Each drive wheel of our indoor robot hangs on an axle that swings, so that the tyre follows hollows in the floor. Please design the piece that carries the gear motor. We need 10 a year.

Datum is the swing axis; x runs outward, z up.
- Pivot bar: 12 mm square, 60 long, centred on the axis, two M4 threads in its underside at y ±10. It turns between blocks whose inner faces are at y ±30.2 and which reach out to x 12.
- Gear motor: 42 mm across, face at x 127, axis at z 21.5, 25 mm pilot, four M4 threads on 35 mm.
- Tyre: inner face at x 137, middle at x 153.
- Two fixed posts at x 106, y ±33: 8 mm necks under 14 mm shoulders at z -6, which stop the upward swing. An 18 mm spring round each pushes down with 44 N.
- Floor plate: top at z -16. The wheel drops 3.2 degrees.

When the robot leans, the wheel takes 220 N upward.

The piece must join a pivot, two spring seats and an upright motor face, so one L of 3 mm mild steel does it: laser-cut, bent once, zinc-plated. A welded bracket would add a joint for no gain.

The foot lies under the pivot bar with its top at z -6, where the posts' shoulders stop it. Its heel is 58 mm wide, which leaves 1.2 mm to each block. Beyond the blocks it widens to 88 mm to take both springs. The post holes are 10.5 mm: the necks have room as the foot tilts, and the 14 mm shoulders still overlap the plate by 1.75 mm all round.

The weakest section runs through those holes. The wheel's lever is 153 - 106 = 47 mm, so the stress is 220 x 47 / (67 x 3² / 6) = 103 MPa, below the 140 MPa at which this steel may begin to yield.

The upright's inner face is the motor's seat. A 25.3 mm hole clears the pilot, and four 4.5 mm holes take the screws.

CAD program (CadQuery, mm):

```python
"""Motor bracket.

The origin is the middle of the heel's edge, on the foot's underside; y runs outward, z up. The brief's swing axis lies at y 6, z 9.
Constants that end in _X and _Z count from the robot's middle and from the floor; there the swing axis lies at x 26, z 41.
"""

import cadquery as cq

CLEAR = {2: 2.4, 2.5: 2.9, 3: 3.4, 4: 4.5, 5: 5.5, 6: 6.6, 8: 9.0}  # ISO 273, medium
PLATE_T = 3
BEND_R = PLATE_T  # every bend has an inside radius of one thickness
WHEEL_D = 125
AXLE_Z = WHEEL_D / 2
GEARMOTOR_D = 42
GEARMOTOR_X = 153
GEARMOTOR_PCD = 35
GEARMOTOR_PILOT = 25
MOTOR_BRACKET_W, MOTOR_HEEL, MOTOR_FOOT_Z = 88, (58, 22), 32  # the heel swings between the pivot blocks
SWING_X, SWING_BAR, SWING_BAR_SCREWS = 26, (12, 60), (-10, 10)
SPRING_POST_X, SPRING_POST_Y, SPRING_POST_HOLE = 132, 33, 10.5

MOTOR_HEEL_X = SWING_X - SWING_BAR[0] / 2


def motor_bracket():
    """The swing axle: a long foot from the pivot bar out to the upright that carries the gear motor."""
    above, (heel_w, heel) = GEARMOTOR_D / 2 + 4, MOTOR_HEEL
    length = GEARMOTOR_X + PLATE_T - MOTOR_HEEL_X
    axle = AXLE_Z - MOTOR_FOOT_Z
    height = axle + above
    bend = BEND_R + PLATE_T

    # foot, bend and upright, seen from the side
    body = (
        cq.Workplane("YZ")
        .lineTo(length - bend, 0)
        .tangentArcPoint((length, bend), relative=False)
        .lineTo(length, height)
        .lineTo(length - PLATE_T, height)
        .lineTo(length - PLATE_T, bend)
        .tangentArcPoint((length - bend, PLATE_T), relative=False)
        .lineTo(0, PLATE_T)
        .close()
        .extrude(MOTOR_BRACKET_W / 2, both=True)
        .edges("|Y and >Z")
        .chamfer(12)
    )

    # the narrow heel, seen from above
    half = [(heel_w / 2, 0), (heel_w / 2, heel), (MOTOR_BRACKET_W / 2, heel + 30), (MOTOR_BRACKET_W / 2, length)]
    plan = cq.Workplane("XY").polyline(half + [(-x, y) for x, y in half[::-1]]).close().extrude(height)
    body = body.intersect(plan)

    return (
        body
        # pivot bar screws and spring posts
        .copyWorkplane(cq.Workplane("XY"))
        .pushPoints([(x, SWING_X - MOTOR_HEEL_X) for x in SWING_BAR_SCREWS])
        .circle(CLEAR[4] / 2)
        .cutBlind(PLATE_T)
        .pushPoints([(way * SPRING_POST_Y, SPRING_POST_X - MOTOR_HEEL_X) for way in (1, -1)])
        .circle(SPRING_POST_HOLE / 2)
        .cutBlind(PLATE_T)
        # gear motor
        .copyWorkplane(cq.Workplane("XZ", origin=(0, length, axle)))
        .polarArray(GEARMOTOR_PCD / 2, 45, 360, 4)
        .circle(CLEAR[4] / 2)
        .cutBlind(PLATE_T)
        .pushPoints([(0, 0)])
        .circle((GEARMOTOR_PILOT + 0.3) / 2)
        .cutBlind(PLATE_T)
    )


result = motor_bracket()
```
